- Job: carries a robot arm's shoulder on a vertical turning axis. 300 a year.
- Datum: that axis and the stand face. Forward is +X.
- Below: reducer face 231 mm up, Ø142, boss Ø76 × 4, twelve M5 on Ø132, one Ø5 pin at left. The fixed base ends at 216.
- Shoulder axis: horizontal, 90 forward, 366 up. Arm cheeks stand ±59.5 from the centre plane. They are R83 about this axis and swing from 115.5° forward of upright to 69° behind it, and 9° further into each buffer.
- Right side: reducer output Ø80 at 36 from centre, eight M8 and one forward Ø5 pin on Ø55; casing Ø113 with a 125 × 7 lip seal.
- Left side: bearing Ø85 × 10, outer end at 58.
- Two shoulder buffers, heels R10, at radius 63.5, 104.5° and −151° from forward, seated 24 from centre on the left side. Force 10 kN. The arm's own dog, 18 wide and 22 thick, runs between them and reaches in to 25.5 from centre.
- A rear finger, 201 to 216 up, stops turning at ±171.5°: 3.2 kN, 10 kN in a crash.
- Gauge pins master both axes: a stepped Ø6/Ø4 one drops into the base 92 behind the turning axis, and a Ø4 one enters from the left, 88 from the shoulder axis and 74° below forward.
- A Ø17 harness rises inside and needs hand access. IP54.

The part joins two bearing axes at right angles and must be hollow for the harness. At 300 a year a cored A356-T6 sand casting suits it, cast on its side and milled in four set-ups. Walls are about 7 mm.

The shoulder is a drum 116 mm wide, which leaves 1.5 mm to each cheek. A 12 mm web inside takes the eight M8. The left face has the bearing seat, 11 mm deep so that the outer ring can slide, and a curved trough 27 mm wide with a pocket for each buffer's heel.

The dog hangs in front, 16 mm wide, and reaches down to 202.5 mm to meet the finger. At 3.2 kN with a 9 mm lever its root sees about 45 MPa. In a 10 kN crash that becomes about 145 MPa, close to the 165 MPa at which A356-T6 yields, so the root above is widened to 21 mm and blended.

The rear is cut flat at 62°. A 96 × 76 mm window there, shut by a gasketed cover on six M4, gives access to a bar with threads for the harness clip and earth lead.

The part in FreeCAD (millimetres):

```python
"""Turret. X is forward, Y up and Z to the right, from the turning axis (J1) at the stand face. J2 is the shoulder axis."""

import math
import FreeCAD as App
import Part
from FreeCAD import Vector

SHOULDER_X, SHOULDER_Y = 90, 366
UPPER_LEN = 400
J2_RANGE = (-115.5, 69)
DRAFT = math.tan(math.radians(1.1))
LEAD = 0.5  # lead-in chamfer of seats and spigots
PITCH = {3: 0.5, 4: 0.7, 5: 0.8, 6: 1.0, 8: 1.25, 10: 1.5, 12: 1.75}
CLEAR = {3: 3.4, 4: 4.5, 5: 5.5, 6: 6.6, 8: 9, 10: 11}
FLOAT, SLIDE = 1.0, 0.02  # room behind the outer ring of a support bearing, and round it (H7)
BOX_TOP = 192
TURRET_R, TURRET_FOOT, LEDGE, NECK_HALF, TURRET_FRONT = 83, 218, 247, 52, 86.5
FLARE_Y, FLARE_R = 246, 62  # the front of the neck is round about J1, and flares into the drum
DRUM_R, DRUM_HALF = 82.3, 58
SLANT, SLANT_X = 62, -57
HAUNCH_Y, HAUNCH_R = 256, (65, 37)  # cones that narrow the turret to its neck
DOG_X, DOG_Y, DOG_HALF, DOG_ROOT, DOG_BLEND, DOG_TAPER = (88, 103), (202.5, 238), 8, 10.5, 9, 1.5  # DOG_ROOT: its half width above the foot
TAIL_X, TAIL_TOP, TAIL_HALF = -100, 239, 8
PIN_R = 88
PIN_LUG = 5.5
PIN_D = 4
DRUM_PIN_ANGLE = -74
SHOULDER_R = 83
ELBOW_R = 64
CHEEK_IN = 59.5
WAIST_FRONT, WAIST_REAR = ((86, -62), (344, -52)), ((72, 69), (362, 60))
ARM = [(0, 0, SHOULDER_R), *[(x, y - r, -r) for (x, y), r in zip(WAIST_FRONT, (100, 60))],
       (UPPER_LEN, 0, ELBOW_R), *[(x, y + 100, -100) for x, y in WAIST_REAR[::-1]]]
DRUM_CLEAR = 86
HUB_R = 48.5
OVERRUN, J2_SQUEEZE = 1, 8
STOP_R, STOP_ANGLE, STOP_THICK = 63.5, -90, 22  # the dog's place on the upper arm and its thickness
TRACK, TRACK_FLOOR, BUFFER = 27, -24, (27, 20)  # the track's width and floor; length and width of a buffer
HEEL_PLAY = 0.2
HEEL_TAP = 9
TRACK_WALL = 5
LUG_TOP = -57
# screw circles: count, pitch circle diameter, thread, start angle
J1_NECK, J1_RING, J1_THICK, J1_BOSS, J1_OUTER = 15, 142, 22, 76, (12, 132, 5, 15)  # hollow unit
J2_LONG, J2_OUTPUT, J2_NOSE, J2_INNER = 30, 80, 4, (8, 55, 8, 22.5)  # unit with an input shaft
DOWEL, DOWEL_IN = 5, 5  # diameter, and the length of its shank
DECK = (184, 194)
J2_SEAL = (113, 125, 7)
J1_SEAT = DECK[1] + J1_NECK + J1_THICK
TURRET_FLOOR, TURRET_WALL = 244, 7
TURRET_BORE = [(J1_RING + 1, J1_SEAT - TURRET_FOOT), (J1_BOSS, TURRET_FLOOR - TURRET_FOOT)]
BACK_WINDOW = (20, 116, 38)
BACK_SCREWS = [(s, side * 44) for s in (10, 68, 126) for side in (1, -1)]
CLIP_BAR, CLIP_BAR_Z, TURRET_EARTH = (70, 14), -45, -20  # a bar across the turret, behind the window: middle and size up the slant, and its face
ARM_SEAT = 70
OUTPUT_Z = ARM_SEAT - J2_LONG - J2_NOSE
WEB_Z = 24
DRUM_BORE = [J2_SEAL[1:], (118, DRUM_HALF - OUTPUT_Z - 3), (J2_OUTPUT, DRUM_HALF - OUTPUT_Z)]
ARM_BEARING = (65, 85, 10)
IDLE_BORE = [(ARM_BEARING[1] + SLIDE, ARM_BEARING[2] + FLOAT), (80, 14)]
CLIP_EAR = 7
CLIP_BORE = 17  # that of its packed bundle
ORIGIN, Y_AXIS, Z_AXIS = Vector(0, 0, 0), Vector(0, 1, 0), Vector(0, 0, 1)


def polar(r, angle, centre=(0, 0)):
    return centre[0] + r * math.cos(math.radians(angle)), centre[1] + r * math.sin(math.radians(angle))


def ring(count, pcd, start=0, centre=(0, 0)):
    return [polar(pcd / 2, start + k * 360 / count, centre) for k in range(count)]


def put(placement, shape):
    return shape.transformed(placement.toMatrix())


def spin(centre, angle):
    """A place in the XY plane, turned about Z."""
    return App.Placement(Vector(centre[0], centre[1], 0), App.Rotation(Z_AXIS, angle))


def on(side, level, spots=((0, 0),)):
    """Places on a face that looks toward side ("+X" to "-Z"); spots give the two other coordinates, in the order x, y, z."""
    k, way = "XYZ".index(side[1]), 1 if side[0] == "+" else -1
    normal = Vector(*[way * (i == k) for i in range(3)])
    return [App.Placement(Vector(*spot[:k], level, *spot[k:]), App.Rotation(Z_AXIS, normal)) for spot in spots]


def oblong(x0, x1, y0, y1, r):
    return [(x0 + r, y0 + r, r), (x1 - r, y0 + r, r), (x1 - r, y1 - r, r), (x0 + r, y1 - r, r)]


def arc_edge(points):
    return Part.Arc(*[Vector(*p) for p in points]).toShape()


def outline(circles, inset=0.0, z=0.0):
    """The wire that runs anticlockwise round circles (x, y, r); a negative r is a hollow."""
    circles = [(x, y, r - inset) for x, y, r in circles]
    ways = [math.degrees(math.atan2(b[1] - a[1], b[0] - a[0]) + math.asin((a[2] - b[2]) / math.dist(a[:2], b[:2]))) - 90
            for a, b in zip(circles, circles[1:] + circles[:1])]
    edges = []
    for k, (x, y, r) in enumerate(circles):
        turn = (ways[k] - ways[k - 1]) % 360 - (360 if r < 0 else 0)
        arc = [(*polar(r, ways[k - 1] + turn * t, (x, y)), z) for t in (0, 0.5, 1)]
        after = circles[(k + 1) % len(circles)]
        edges += [arc_edge(arc), Part.LineSegment(Vector(*arc[2]), Vector(*polar(after[2], ways[k], after), z)).toShape()]
    return Part.Wire(edges)


def arc_slot(r, ends, width, centre=(0, 0), z=0.0):
    """The face of a slot along an arc, between two angles."""
    (a, b), half = ends, width / 2
    arcs = [[polar(r + half, t, centre) for t in (a, (a + b) / 2, b)], [polar(half, b + t, polar(r, b, centre)) for t in (0, 90, 180)],
            [polar(r - half, t, centre) for t in (b, (a + b) / 2, a)], [polar(half, a + t, polar(r, a, centre)) for t in (180, 270, 360)]]
    return Part.Face(Part.Wire([arc_edge([(*p, z) for p in arc]) for arc in arcs]))


def drafted(circles, half):
    """A slab from -half to half that leans in from its parting at z = 0."""
    return Part.makeLoft([outline(circles, 0, -half), outline(circles, -half * DRAFT), outline(circles, 0, half)], True, True)


def slab(circles, z0, z1, inset=0.0):
    return Part.Face(outline(circles, inset, z0)).extrude(Vector(0, 0, z1 - z0))


def block(x, y, z):
    (x0, x1), (y0, y1), (z0, z1) = map(sorted, (x, y, z))
    return Part.makeBox(x1 - x0, y1 - y0, z1 - z0, Vector(x0, y0, z0))


def turned(points):
    """Points (r, z), turned about Z."""
    profile = [Vector(r, 0, z) for r, z in points]
    return Part.Face(Part.makePolygon(profile + profile[:1])).revolve(ORIGIN, Z_AXIS, 360)


def barrel(r, half):
    return turned([(0, -half), (r, -half), (r + half * DRAFT, 0), (r, half), (0, half)])


def drill(places, d, depth):
    return [put(place, Part.makeCylinder(d / 2, depth, Vector(0, 0, -depth))) for place in places]


def tap(places, d, depth):
    """Blind threads, with the core hole two pitches deeper."""
    core, end = (d - PITCH[d]) / 2, -depth - 2 * PITCH[d]
    thread = turned([(0, 0), (d / 2, 0), (d / 2, -depth), (core, -depth), (core, end), (0, end)])
    return [put(place, thread) for place in places]


def seat(places, steps):
    """A stepped bore (diameter, depth), each step with its lead-in."""
    profile, top = [(0, 0)], 0
    for d, depth in steps:
        profile += [(d / 2 + LEAD, -top), (d / 2, -top - LEAD), (d / 2, -depth)]
        top = depth
    bore = turned([*profile, (0, -top)])
    return [put(place, bore) for place in places]


UPRIGHT = App.Placement(ORIGIN, App.Rotation(Vector(1, 0, 0), 90))  # lays a slab's profile in the XZ plane
SLANT_FACE = App.Placement(Vector(SLANT_X, LEDGE, 0), App.Rotation(Z_AXIS, SLANT) * App.Rotation(Vector(1, 0, 0), -90))
SHOULDER = (SHOULDER_X, SHOULDER_Y)
DRUM_PLACE = spin(SHOULDER, SLANT + 90)  # seams of round faces point at the slant, which cuts them off
TAIL_PIN = (TAIL_X + 8, 0)
DRUM_PIN = polar(PIN_R, DRUM_PIN_ANGLE, SHOULDER)


def disc(r, z0, z1):
    """A cylinder about J2."""
    return put(DRUM_PLACE, Part.makeCylinder(r, z1 - z0, Vector(0, 0, z0)))


def chord():
    """The angle that a buffer spans on its track, from the middle of its heel to its nose."""
    return 2 * math.degrees(math.asin(BUFFER[0] / 2 / STOP_R))


def heel_angles():
    """Where the two buffers' heels stand on the drum, from forward."""
    low, high = sorted(STOP_ANGLE + 90 + end for end in J2_RANGE)
    past = OVERRUN + math.degrees(STOP_THICK / 2 / STOP_R) + chord()
    return low - past, high + past


def heels(centre=(0, 0)):
    return [polar(STOP_R, angle, centre) for angle in heel_angles()]


def buffer_places(centre=(0, 0)):
    return [spin(spot, angle + side * (90 + chord() / 2)) for spot, angle, side in zip(heels(centre), heel_angles(), (1, -1))]


def track(centre=(0, 0), z=0.0):
    """The face of the dog's track, which is wider than its buffers so that they can bulge."""
    low, high = heel_angles()
    short = math.degrees(TRACK / 2 / STOP_R)
    return arc_slot(STOP_R, (low + short, high - short), TRACK, centre, z)


def heel_pockets(centre=(0, 0), z=0.0):
    pocket = Part.Face(outline([(x, 0, BUFFER[1] / 2 + HEEL_PLAY) for x in (0, TRACK / 2)], 0, z))
    return [put(place, pocket) for place in buffer_places(centre)]


def cut_track(shape, centre=(0, 0)):
    for face in [track(centre, TRACK_FLOOR)] + heel_pockets(centre, TRACK_FLOOR):
        shape = shape.cut(face.extrude(Vector(0, 0, -CHEEK_IN - TRACK_FLOOR)))
    return shape.cut(tap(on("-Z", TRACK_FLOOR, heels(centre)), 4, HEEL_TAP))


def haunch(inset=0.0):
    """What is left of the turret's round body beside its neck: two cones about an axis parallel to J2."""
    (wide, slim), z0, z1 = HAUNCH_R, NECK_HALF - inset, TURRET_R + 1 - inset
    cones = turned([(0, -z1), (slim - 1, -z1), (wide, -z0), (wide, z0), (slim - 1, z1), (0, z1)])
    return put(spin((0, HAUNCH_Y), -90), cones).fuse(block((-100, 100), (TURRET_FOOT - 10, HAUNCH_Y), (-100, 100))).removeSplitter()


def flare(inset=0.0):
    """All that lies behind the front of the turret's neck."""
    r, rim, top = TURRET_FRONT - inset, TURRET_FRONT + FLARE_R, SHOULDER_Y + DRUM_R
    arc = [(*polar(FLARE_R + inset, angle, (rim, FLARE_Y)), 0) for angle in (90, 135, 180)]
    line = Part.makePolygon([Vector(*p) for p in (arc[2], (r, BOX_TOP, 0), (0, BOX_TOP, 0), (0, top, 0), (rim, top, 0), arc[0])])
    keep = Part.Face(Part.Wire([arc_edge(arc), *line.Edges])).revolve(ORIGIN, Y_AXIS, 360)
    return put(App.Placement(ORIGIN, App.Rotation(Y_AXIS, 180)), keep)  # with its seam at the back


def turret_skin():
    neck = drafted([(0, 190, 20), (110, 190, 20), (110, 335, 20), (10, 385, 20), (-45, 285, 20)], NECK_HALF)
    neck = neck.makeFillet(14, [e for e in neck.Edges if abs(e.CenterOfMass.z) > NECK_HALF - 1e-3])
    neck = neck.common(flare())

    skin = Part.makeCylinder(TURRET_R, 110, Vector(0, TURRET_FOOT, 0), Y_AXIS).common(haunch())
    for z in (DRUM_HALF - 2, -DRUM_HALF + 2 - 40):
        skin = skin.cut(disc(DRUM_CLEAR, z, z + 40))
    for z in ((DRUM_HALF - 2, TURRET_R), (-TURRET_R, 2 - DRUM_HALF)):  # room for the cheeks with the arm leant back and the upper buffer squeezed
        skin = skin.cut(put(spin(SHOULDER, 90 + J2_RANGE[1] + OVERRUN + J2_SQUEEZE), slab(ARM, *z, -1)))
    skin = skin.fuse(neck.common(block((-100, 200), (TURRET_FOOT, 500), (-100, 100)))).removeSplitter()
    skin = skin.fuse(put(DRUM_PLACE, barrel(DRUM_R, DRUM_HALF))).removeSplitter()

    back = [(-120, LEDGE), (SLANT_X, LEDGE), polar(260, SLANT, (SLANT_X, LEDGE)), (-120, 480), (-120, LEDGE)]
    skin = skin.cut(Part.Face(Part.makePolygon([Vector(x, y, -100) for x, y in back])).extrude(Vector(0, 0, 200)))

    dog = drafted([(DOG_X[0] + 1.5, DOG_Y[0] + 1.5, 1.5), (DOG_X[1] - 2 - DOG_TAPER, DOG_Y[0] + 2, 2), (DOG_X[1] - 2.3, TURRET_FOOT + 2, 2),
                   (DOG_X[0] + 1.5, TURRET_FOOT + 2, 1.5)], DOG_HALF)
    skin = skin.fuse(dog).removeSplitter()
    z = DOG_ROOT + DOG_BLEND
    x = math.sqrt((TURRET_FRONT + DOG_BLEND - 0.2) ** 2 - z ** 2)
    root = [(TURRET_R - 3, -z - 1, 1), (x, -z, -DOG_BLEND), (DOG_X[1] - 2, 2 - DOG_ROOT, 2)]
    root += [(u, -v, r) for u, v, r in root[::-1]]
    skin = skin.fuse(put(UPRIGHT, slab(root, -DOG_Y[1], -TURRET_FOOT - 0.5))).removeSplitter()

    tail = drafted(oblong(TAIL_X, 4 - TURRET_R, TURRET_FOOT - 6, TAIL_TOP, 2), TAIL_HALF)
    skin = skin.fuse(tail.common(block((-110, 0), (TURRET_FOOT, LEDGE), (-20, 20)))).removeSplitter()
    flank = [(DRUM_R - 4, -16, 2), (DRUM_R + 3.7, -10.5, -4), (PIN_R + PIN_LUG - 3, -3.5, 3)]
    flank += [(u, -v, r) for u, v, r in flank[::-1]]
    return skin.fuse(put(spin(SHOULDER, DRUM_PIN_ANGLE), slab(flank, LUG_TOP, LUG_TOP + 13))).removeSplitter()


def bolts(circle, centre=(0, 0)):
    count, pcd, _, start = circle
    return ring(count, pcd, start, centre)


EAR = CLIP_BORE / 2 + CLIP_EAR
TURRET_THREADS = [(CLIP_BAR[0], EAR), (CLIP_BAR[0], TURRET_EARTH)]
TURRET_DOWEL = (0, -J1_OUTER[1] / 2)
DRUM_DOWEL = polar(J2_INNER[1] / 2, 0, SHOULDER)


def turret_room():
    wall = TURRET_WALL
    room = Part.makeCylinder(TURRET_R - wall, 80, Vector(0, TURRET_FLOOR, 0), Y_AXIS)
    room = put(App.Placement(ORIGIN, App.Rotation(Y_AXIS, 180)), room)
    room = room.common(put(spin((0, -3), 0), haunch(wall + 2)))
    shaft = slab(oblong(-20, TURRET_FRONT - wall - 3, TURRET_FLOOR + 6, SHOULDER_Y + 10, 10), wall - NECK_HALF + 1, NECK_HALF - wall - 1)
    room = room.fuse(shaft.common(flare(wall + 1))).removeSplitter()
    for z in (DRUM_HALF - wall - 2, -DRUM_HALF + wall + 2 - 40):
        room = room.cut(disc(DRUM_CLEAR + wall, z, z + 40))
    room = room.fuse(disc(DRUM_R - wall + 0.5, wall - DRUM_HALF, DRUM_HALF - wall)).removeSplitter()
    room = room.cut(disc(DRUM_BORE[1][0] / 2 + 6, WEB_Z + 3, WEB_Z + 43))
    room = room.cut(disc(36, WEB_Z, WEB_Z + 40))
    room = room.cut(Part.makeCylinder(HUB_R, 40, Vector(*SHOULDER, IDLE_BORE[1][1] - DRUM_HALF - 40)))
    trough = arc_slot(STOP_R, heel_angles(), TRACK + 2 * TRACK_WALL, SHOULDER, TRACK_FLOOR + TRACK_WALL)
    room = room.cut(trough.extrude(Vector(0, 0, -DRUM_HALF)))
    room = room.cut(drill(on("+Z", TRACK_FLOOR + HEEL_TAP + 4, heels(SHOULDER)), 12, HEEL_TAP))
    bar = slab(oblong(CLIP_BAR[0] - CLIP_BAR[1] / 2, CLIP_BAR[0] + CLIP_BAR[1] / 2, CLIP_BAR_Z - 13, CLIP_BAR_Z, 1.5), -100, 100)
    room = room.cut(put(SLANT_FACE * UPRIGHT, bar))
    room = room.cut(put(SLANT_FACE, block((-60, 260), (-100, 100), (-11, 90))))
    window = slab(oblong(*BACK_WINDOW[:2], -BACK_WINDOW[2], BACK_WINDOW[2], 10), -14, 4)
    return room.fuse(put(SLANT_FACE, window)).removeSplitter()


def on_slant(spots, z=0):
    return [SLANT_FACE * App.Placement(Vector(*spot, z), App.Rotation()) for spot in spots]


def make_turret():
    turret = turret_skin().cut(turret_room())
    turret = turret.cut(block((0, DOG_X[0]), (0, TURRET_FOOT), (-20, 20))).removeSplitter()
    for tools in (
        seat(on("-Y", TURRET_FOOT), TURRET_BORE),
        tap(on("-Y", J1_SEAT, bolts(J1_OUTER)), J1_OUTER[2], 9.5),
        drill(on("-Y", J1_SEAT, [TURRET_DOWEL]), DOWEL, DOWEL_IN + 3),
        drill(on("-Y", TURRET_FOOT, [TAIL_PIN]), PIN_D + 2, TAIL_TOP - TURRET_FOOT + 1),
        seat(on("+Z", DRUM_HALF, [SHOULDER]), DRUM_BORE),
        drill(on("+Z", OUTPUT_Z, bolts(J2_INNER, SHOULDER)), CLEAR[J2_INNER[2]], OUTPUT_Z - WEB_Z),
        drill(on("+Z", OUTPUT_Z, [DRUM_DOWEL]), DOWEL, OUTPUT_Z - WEB_Z),
        seat(on("-Z", -DRUM_HALF, [SHOULDER]), IDLE_BORE),
        drill(on("-Z", -DRUM_HALF, [DRUM_PIN]), PIN_D + 0.1, 14),
    ):
        turret = turret.cut(tools)
    turret = cut_track(turret, SHOULDER)
    turret = turret.cut(tap(on_slant(BACK_SCREWS), 4, 7))
    turret = turret.cut(tap(on_slant(TURRET_THREADS, CLIP_BAR_Z), 4, 7.5))
    return turret.removeSplitter()


result = make_turret()
Part.show(result)
```
